- Part of a 26 kg humanoid's hip: it hangs the leg's roll servo on the pitch bearing.
- Datum: where pitch and roll axes cross; x outward, y back, z up.
- Roll servo: 54 mm square, lying along y. Inner side at x = -27, top at z = 27. M3 threads, 7 mm deep, in the top at x = ±18 and y = ±6 and ±18.
- Pitch gear: flat face at x = -44 with a 12.03 mm bore, six 3.4 mm through holes on a 28 mm circle, and two 3 mm dowels at z = ±14, standing 4 mm proud. Behind it, at x = -53, the bearing has M3 threads in line with the holes.
- Stay within 55 mm of the pitch axis; the pitch drive lies beyond.
- Loads: 40 N m about y, 39 N m about x, and 280 N of weight when landing.
- One shape should serve left and right hips. 24 a year.

The servo must hang from its top while the torque enters from the side, so the part is an angle: an 8 mm upright and a 6 mm top, both 52 mm wide, milled from one block. Front and back are alike, so it fits either hip.

The roll torque acts on screw rows 36 mm apart, with 40 / 0.036 = 1,110 N each. If the servo's case gave the top no backing, the section beside its window would see 1,110 × 29 = 32 N m on 18 × 6 mm, about 300 MPa. 6061 yields near 275 MPa; 7075 near 500. Hence 7075.

A 38 mm boss reaches the gear, with an 11.97 mm pilot and two 3.03 mm dowel holes for the pitch torque. Six M3 × 30 screws run through boss and gear into the bearing. Their heads sink 3.5 mm, because the servo lies against that face.

A 19 mm hollow in the boss and the window in the top save weight.

The model, in CadQuery:

```python
"""Hip cradle."""

import cadquery as cq

HIP_X = 68

CLEARANCE = {2.5: 2.9, 3: 3.4, 4: 4.5, 5: 5.5, 6: 6.6}
COUNTERBORE = {2.5: 5.1, 3: 6.2, 4: 7.6, 5: 9.2}

BIG = 27
BIG_PILOT = 12
BIG_ROW = 18
BIG_STATIONS = (7, 32, 43, 55, 67, 79, 91)  # rows of side holes, from the horn face
DOWEL_D = 3
DOWEL_HOLE = DOWEL_D + 0.03
SLEW_INNER = 14
SLEW_BOSS = 36
ROLL_HORN_Y = -61
SHAFT_FIT = 0.03
HIP_GEAR_X = 16
HIP_GEAR_WIDE = 8
CRADLE_WEB, CRADLE_TOP, CRADLE_SINK, CRADLE_HOLLOW = 8, 6, 3.5, (19, 14)
CRADLE_BOSS_X = HIP_GEAR_X + HIP_GEAR_WIDE - HIP_X
HIP_DOWELS = [(0, SLEW_INNER), (0, -SLEW_INNER)]  # they carry the torque from gear to cradle
CRADLE_TOP_SCREWS = [(x, ROLL_HORN_Y + BIG_STATIONS[k]) for x in (-BIG_ROW, BIG_ROW) for k in (2, 3, 4, 5)]

half, web = 26, -BIG - CRADLE_WEB
top = BIG + CRADLE_TOP

cradle = (
    cq.Workplane("YZ", origin=(-BIG, 0, 0))
    .polyline([(half, top), (half, 0), (14, -21), (-14, -21), (-half, 0), (-half, top)])
    .close()
    .extrude(-CRADLE_WEB)
)
cradle = cradle.edges("|X").filter(lambda e: abs(e.Center().z) < 1).fillet(10)
cradle = cradle.edges("|X and <Z").fillet(14)

shelf = cq.Workplane("XY", origin=(web, 0, BIG)).box(
    BIG_ROW + 5 - web, 2 * half, CRADLE_TOP, centered=(False, True, False)
)
window = cq.Workplane("XY", origin=(0, 0, BIG)).rect(22, 34).extrude(CRADLE_TOP).edges("|Z").fillet(5.3)
boss = cq.Workplane("YZ", origin=(web, 0, 0)).circle((SLEW_BOSS + 2) / 2).extrude(CRADLE_BOSS_X - web)
pilot = cq.Workplane("YZ", origin=(CRADLE_BOSS_X, 0, 0)).circle((BIG_PILOT - SHAFT_FIT) / 2).extrude(-3)

cradle = cradle.union(shelf).cut(window).union(boss).union(pilot)

cradle = (
    cradle.copyWorkplane(cq.Workplane("YZ", origin=(-BIG, 0, 0)))
    .pushPoints([(0, 0)])
    .hole(*CRADLE_HOLLOW)
    .pushPoints(HIP_DOWELS)
    .hole(DOWEL_HOLE)
    .polarArray(SLEW_INNER, 0, 360, 6)
    .cboreHole(CLEARANCE[3], COUNTERBORE[3], CRADLE_SINK)
)
cradle = (
    cradle.copyWorkplane(cq.Workplane("XY", origin=(0, 0, top)))
    .pushPoints(CRADLE_TOP_SCREWS)
    .hole(CLEARANCE[3], CRADLE_TOP)
)

result = cradle
```
